- Mounts an egg plotter's controller upright behind its pen motor.
- Datum: the motor's axis and rear face. X is to the right seen from the shaft end, Z up.
- Motor: 42.3 mm square with 4 mm corner chamfers. Its rear screws are not to be disturbed. Up to 8 mm of its length may be gripped. A 16 mm wide socket for its plug juts out on the left, at mid-height.
- Board: Arduino Uno outline, 68.6 mm high and 53.3 wide. Holes at (-24.1, -25.5), (24.1, -24.3), (-19.1, 26.5) and (8.9, 26.5). It stands on 3 mm spacers and is held by 2.2 x 9.5 mm tapping screws.
- Board's near face: 8 to 15 mm behind the motor.
- Load: about 60 g of boards and plugs, and the pull when they are unplugged.
- The motor reaches about 45 °C.
- 100 a year.

With the rear screws out of bounds, the carrier is a cap: a square socket, 8 mm deep and 0.2 mm clear on each side, pushed over the motor's end. An M3 set screw in the thicker right wall bears on the metal and locks it. Its nut lies in a pocket open to the inside, where the motor keeps it from falling out.

The left side has a 17 mm notch for the plug. A 30 mm hole behind the motor vents it.

A 2 mm flange backs the whole board. Bosses 3.6 mm high at its four holes lengthen the thread: the screws pass 4.6 mm of board and spacer, and 4.9 mm enters the 5.6 mm of plastic. With the spacers, the board stands 10.6 mm behind the motor.

PETG stands the motor's warmth. The part is printed on its flange with the socket up, and the screws' pilots are drilled afterwards.

The model, in OpenSCAD:

```openscad
// Board carrier.

$fn = 96;

PLAY = 0.2;
MOTOR_W = 42.3;
CAP_CORNER = 4;
PORT_W = 16;
M3_CLEAR = 3.4;
NUT_M3 = [3, 5.5, 2.4];
NUT_PLAY = 0.3;
TAPPING_PILOT = 1.7;
CARRIER_GRIP = 8;
CARRIER_FLOOR = 5.6;
FLANGE_T = 2;
CARRIER_LEFT = 24;
CARRIER_RIGHT = 27;
CARRIER_UP = 24;
CARRIER_DOWN = 23;
CARRIER_SCREW_Y = -4;
CARRIER_VENT_D = 30;
BOSS_D = 6;
BOSS_H = 3.6;
UNO_L = 68.58;
UNO_W = 53.34;
UNO_DOWN = 39.5;
UNO_HOLES = [[13.97, 2.54], [15.24, 50.8], [66.04, 7.62], [66.04, 35.56]];

// The Uno's four holes on the carrier, as [x, z]
carrier_holes = [for (h = UNO_HOLES) [h[1] - UNO_W / 2, h[0] - UNO_DOWN]];

eps = 0.01;

// Rectangle with chamfered corners, its low corner at the origin
module clipped_rectangle(size, corner) {
    hull() {
        translate([corner, 0])
            square([size[0] - 2 * corner, size[1]]);
        translate([0, corner])
            square([size[0], size[1] - 2 * corner]);
    }
}

module clipped_square(width, corner) {
    translate([-width / 2, -width / 2])
        clipped_rectangle([width, width], corner);
}

// Drawn flat, with the motor's side up
module body() {
    // Flange
    translate([-CARRIER_RIGHT - 0.5, -UNO_DOWN - 0.5, -CARRIER_FLOOR - FLANGE_T])
        linear_extrude(FLANGE_T)
            clipped_rectangle([2 * CARRIER_RIGHT + 1, UNO_L + 1], 1);

    // Bosses
    for (p = carrier_holes)
        translate([p[0], p[1], -CARRIER_FLOOR - eps])
            cylinder(d = BOSS_D, h = BOSS_H + eps);

    // Socket block
    translate([-CARRIER_LEFT, -CARRIER_DOWN, -CARRIER_FLOOR - eps])
        linear_extrude(CARRIER_FLOOR + CARRIER_GRIP + eps)
            clipped_rectangle([CARRIER_LEFT + CARRIER_RIGHT, CARRIER_DOWN + CARRIER_UP], 1);
}

module openings() {
    // Socket for the rear cap of a NEMA 17 motor, with a notch for its plug and a vent behind it
    linear_extrude(CARRIER_GRIP + eps) {
        clipped_square(MOTOR_W + 2 * PLAY, CAP_CORNER);
        translate([-CARRIER_LEFT - eps, -(PORT_W + 1) / 2])
            square([CARRIER_LEFT + eps, PORT_W + 1]);
    }
    translate([0, 0, -CARRIER_FLOOR - FLANGE_T - eps])
        cylinder(d = CARRIER_VENT_D, h = CARRIER_FLOOR + FLANGE_T + 1);

    // Pilot holes through the bosses and the flange
    for (p = carrier_holes)
        translate([p[0], p[1], -CARRIER_FLOOR - FLANGE_T - eps])
            cylinder(d = TAPPING_PILOT, h = FLANGE_T + BOSS_H + 2 * eps);
}

// An M3 set screw in a captive nut bears on the motor's cap
module set_screw() {
    translate([MOTOR_W / 2, CARRIER_SCREW_Y, 0])
        rotate([90, 0, 90]) {
            cylinder(d = M3_CLEAR, h = CARRIER_RIGHT - MOTOR_W / 2 + eps);
            rotate(30)
                cylinder(d = (NUT_M3[1] + NUT_PLAY) / cos(30), h = NUT_M3[2] + NUT_PLAY, $fn = 6);
        }
}

difference() {
    rotate([90, 0, 0])
        difference() {
            body();
            openings();
        }
    set_screw();
}
```
